- Carries the power electrics in the left side of a robot, about 1 kg.
- Datum: x outward from the robot's middle, y forward of the wheel axle, z up from the tops of four M6 posts at (288, 126), (288, -134), (190, -362), (195, -95).
- M4 fixings: fuse block at (232, 109.5) and (232, -69.5); contactors at (255, -91), (255, -149), (209, -316), (267, -316).
- Facing outward at x 307.5, z 30: a switch 38 x 17 at y -250, screws 52 apart; a socket 37 x 16 at y -166, screws 46 apart; all M3.
- A lifting platform passes at x 174, from y -188 to 256. Cables must not reach it. Battery cables cross behind it.
- The wheel reaches up through the tray: x 283 outward, y -55 to 58.
- Ahead of y 138 the wheel motor's cables loop up past the tray, outward of x 214.
- A plastic wheel arch's backing plate, at x 304, needs support against knocks.
- Cover: inside, 57 above the datum, 308 out at its side and 443 from the robot's middle at the rear. The switch panel must close a window in that side, 156 x 28, its middle at y -210, z 30.
- 200 a year.

Floor, cable fence and switch panel can be one bent sheet, which spares brackets and screws. It is laser-cut from 2 mm 5052, which bends without cracking at a 2 mm inner radius.

The inner edge turns up into a lip 52 mm high at x 178. It runs from y -200 to 260, past both ends of the platform, so no cable can sag into it. Behind that it drops to 14 mm, where the battery's cables cross. Bare from the laser, that edge could chafe through a live cable. So the blank is deburred all round, and push-on edge trim for 2 mm sheet covers the edge from y -372 to -200 and, in a second length, the step up to 52 mm, before any cable is laid. The trim may reach 10 mm down the sheet at most: the bend leaves no more flat on the 14 mm lip, and at the step the trim then ends 2 mm short of the platform. Ahead of the floor the lip goes on with a 28 mm gutter.

On the outer side a 48 mm panel is bent up and holds switch and socket, so their cut-outs sit in the same piece as the wiring behind them.

A notch with 6 mm beside the tyre, 7 mm before it and 10 mm behind it clears the risen wheel. The ears beside it end 0.5 mm short of the arch's backing plate and catch it when something hits. The electrics' M4 fixings use pressed-in nuts, because 2 mm is too thin to tap.

CAD program (FreeCAD, mm):

```python
"""Power tray. Here x runs to the robot's right, so this left-hand tray lies at negative x; its y and z are the brief's."""

import FreeCAD as App
import Part
from FreeCAD import Vector
import math

WIDTH = 660
GROUND_CLEARANCE = 30
SIDES = (1, -1)  # right, left
CLEAR = {3: 3.4, 4: 4.5, 5: 5.5, 6: 6.6, 8: 9, 10: 11, 12: 13.5}  # ISO 273 medium
CLINCH_HOLE = 5.4
ARCH_DEPTH = 24
ARCH_X = WIDTH / 2 - ARCH_DEPTH
SERVICE_WINDOW, SERVICE_Y, SERVICE_Z = (156, 28), -210, 188  # in the left side, over main switch and charging socket
BASE_T = 8
BASE_TOP = GROUND_CLEARANCE + BASE_T
ARCH_PLATE_T = 2
EAR = 12  # mounting ears of the bought units
FUSES = (165, 85, 40)
CONTACTOR = (44, 44, 44)
SOCKET = (37, 16, 48)
BREAKER_FACE, BREAKER_SCREWS, SOCKET_SCREWS, BREAKER_Y, SOCKET_Y = (38, 17), 52, 46, -250, -166
POST_HEIGHT = 120
TRAY_T = 2
TRAY_Z = BASE_TOP + POST_HEIGHT
TRAY_X, TRAY_Y, TRAY_CORNER, TRAY_NOTCH = (178, 298), (-372, 138), 68, (21, 130)
GUARD_HEIGHT, GUARD_Y, GUTTER_WIDTH, TRAY_LIP = 52, (-200, 260), 28, 14  # the lip fences the cables off from the lifting platform
TRAY_EAR_X, TRAY_EAR_Y = ARCH_X - ARCH_PLATE_T - 0.5, 95  # backs the wheel arch against a knock
PANEL_X, PANEL_HEIGHT, PANEL_LENGTH = TRAY_EAR_X + 2 * TRAY_T, 48, SERVICE_WINDOW[0] + 8  # bent up from the power tray
SHELL_POSTS = [(288, 126), (288, -134), (190, -362)]
TRAY_POST = (195, -95)
FUSES_AT, CONTACTORS_AT = (-232, 20), [(-255, -120), (-238, -316)]


def rounded_box(width, height, depth, radius):
    """A box centred on the z axis, standing on z = 0, with its upright edges rounded."""
    box = Part.makeBox(width, height, depth, Vector(-width / 2, -height / 2, 0))
    return box.makeFillet(radius, [e for e in box.Edges if e.BoundBox.ZLength > depth / 2])


def bores(points, d):
    """Cutters for holes through the floor."""
    return [Part.makeCylinder(d / 2, TRAY_T + 2, Vector(x, y, -1)) for x, y in points]


def bent(x, inward, height, y0, y1):
    """A wall with its outer face at x, and the bend that joins it to the floor."""
    t = TRAY_T
    foot = x + inward * 2 * t
    inside = x + inward * t

    def middle(r):
        return Vector(foot - inward * r * math.sqrt(0.5), y0, 2 * t - r * math.sqrt(0.5))

    a, b = Vector(foot, y0, 0), Vector(x, y0, 2 * t)
    c, d = Vector(x, y0, height), Vector(inside, y0, height)
    e, f = Vector(inside, y0, 2 * t), Vector(foot, y0, t)
    section = Part.Wire([
        Part.Arc(a, middle(2 * t), b).toShape(),
        Part.LineSegment(b, c).toShape(),
        Part.LineSegment(c, d).toShape(),
        Part.LineSegment(d, e).toShape(),
        Part.Arc(e, middle(t), f).toShape(),
        Part.LineSegment(f, a).toShape(),
    ])
    return Part.Face(section).extrude(Vector(0, y1 - y0, 0))


def ears(point, size, along):
    """Where the two screws of a bought box go."""
    reach = (size[0] + EAR + 2) / 2
    return [(point[0] + s * reach * along[0], point[1] + s * reach * along[1]) for s in SIDES]


POWER_EARS = (ears(FUSES_AT, FUSES, (0, 1))
              + ears(CONTACTORS_AT[0], CONTACTOR, (0, 1))  # drives
              + ears(CONTACTORS_AT[1], CONTACTOR, (1, 0)))  # charging
PANEL_SCREWS = [y + s * span / 2 for y, span in ((BREAKER_Y, BREAKER_SCREWS), (SOCKET_Y, SOCKET_SCREWS)) for s in SIDES]

# Ahead of the floor, lip and gutter go on beside the wheel motor's cables.
(x0, x1), (y0, y1) = TRAY_X, TRAY_Y
lip_foot = x0 + 2 * TRAY_T
panel_y0, panel_y1 = SERVICE_Y - PANEL_LENGTH / 2, SERVICE_Y + PANEL_LENGTH / 2
plan = [
    (lip_foot, y0), (x1 - TRAY_CORNER, y0), (x1, y0 + TRAY_CORNER),
    (x1, panel_y0), (TRAY_EAR_X, panel_y0), (TRAY_EAR_X, panel_y1), (x1, panel_y1),
    (x1, -TRAY_EAR_Y), (TRAY_EAR_X, -TRAY_EAR_Y), (TRAY_EAR_X, TRAY_EAR_Y), (x1, TRAY_EAR_Y),
    (x1, y1), (x0 + GUTTER_WIDTH, y1), (x0 + GUTTER_WIDTH, GUARD_Y[1]), (lip_foot, GUARD_Y[1]),
]
outline = Part.makePolygon([Vector(-x, y, 0) for x, y in plan + plan[:1]])
floor = Part.Face(outline).extrude(Vector(0, 0, TRAY_T))

# The lip along the inner edge and the service panel
lip = bent(-x0, -1, GUARD_HEIGHT, y0, GUARD_Y[1])
panel = bent(-PANEL_X, 1, PANEL_HEIGHT, panel_y0, panel_y1)
sheet = floor.multiFuse([lip, panel]).removeSplitter()

notch = rounded_box(2 * TRAY_NOTCH[0], TRAY_NOTCH[1], TRAY_T + 2, 8)  # room for the wheel
notch.translate(Vector(-x1, 0, -1))
# the battery's cables pass over this edge, which gets push-on trim
passage = Part.makeBox(x1, GUARD_Y[0] - y0 + 1, GUARD_HEIGHT - TRAY_LIP + 1, Vector(-x1, y0 - 1, TRAY_LIP))
cutters = [notch, passage]
cutters += bores([(-x, y) for x, y in (*SHELL_POSTS, TRAY_POST)], CLEAR[6])
cutters += bores(POWER_EARS, CLINCH_HOLE)

panel_z = SERVICE_Z - TRAY_Z
for y, (width, height) in ((BREAKER_Y, BREAKER_FACE), (SOCKET_Y, SOCKET[:2])):
    window = rounded_box(width + 0.6, height + 0.6, TRAY_T + 2, 1)
    # width along y, height along z, depth along x
    place = App.Placement(Vector(-PANEL_X - 1, y, panel_z), App.Rotation(Vector(1, 1, 1), 120))
    cutters.append(window.transformed(place.toMatrix()))
for y in PANEL_SCREWS:
    cutters.append(Part.makeCylinder(CLEAR[3] / 2, TRAY_T + 2, Vector(-PANEL_X - 1, y, panel_z), Vector(1, 0, 0)))

result = sheet.cut(cutters).removeSplitter()
Part.show(result)
```
